The vehicle's side doors hang on hidden hinges, two arms to a door, 210 mm apart in height. Design the arm, please. We need 40 a year.

Looking down on the hinge, take the pin as datum. The closed door's inner face is a plane 19 mm outward of the pin, and the door starts 26 mm to the pin's right. The fixed panel is 3 mm thick, flush with the door, and ends 23 mm to the right. The door must swing out 97° without the arm touching that panel.

The pin is a shoulder screw, 8 mm in diameter with a 10 mm shoulder. A 1.6 mm washer shares the shoulder with your arm. The door is 5052 aluminium and weighs about 1.4 kg with its lock. Allow for someone leaning 100 N on its free edge, 518 mm from the pin.

When the door opens, the panel's edge ends up between pin and door, so the arm has to go round it. The panel's far corner is √(23² + 22²) = 31.8 mm from the pin. A hook with an inside radius of 35 mm clears it by 3 mm all the way. The straight part leaves the pin at 75°, and at 97° of swing it is still about 9 mm from the panel's edge.

The arm is laser-cut from 8 mm 5052, the door's own alloy, so it welds to it. With the washer that fills 9.6 of the 10 mm shoulder. The foot gives about 40 mm of flat against the door.

A 100 N lean pulls each pin with 100 × 518 / 210 = 247 N. At 50 mm that is 12 N m in a section 15 mm wide, or 41 MPa. The 8.3 mm hole sits in a 22 mm round eye.

CAD program (build123d, mm):

```python
"""Gooseneck."""

import math
from functools import cache
from build123d import *

SKIN = 3
HINGE_IN = 22
HINGE_T = 8
NECK_R, NECK_W, NECK_END, NECK_EYE, NECK_FOOT = 35, 15, 75, 22, 70
HINGE_PIN = 8
CUT = Mode.SUBTRACT


def sin(angle):
    return math.sin(math.radians(angle))


def cos(angle):
    return math.cos(math.radians(angle))


@cache
def make_gooseneck():
    back = SKIN - HINGE_IN
    with BuildPart() as neck:
        with BuildSketch():
            Circle(NECK_R + NECK_W)
            with Locations((NECK_R, back)):
                Rectangle(NECK_FOOT - NECK_R, NECK_W, align=Align.MIN)
            Circle(NECK_R, mode=CUT)
            Polygon((0, 0), (0, back), (2 * NECK_FOOT, back), (2 * NECK_FOOT * cos(NECK_END), 2 * NECK_FOOT * sin(NECK_END)), align=None, mode=Mode.INTERSECT)
            with Locations(Rot(0, 0, NECK_END)):
                Rectangle(NECK_R + NECK_W, NECK_W, align=(Align.MIN, Align.MIN))
            Circle(NECK_EYE / 2)
            Circle(HINGE_PIN / 2 + 0.15, mode=CUT)
        extrude(amount=HINGE_T)
    return neck.part


result = make_gooseneck()
```
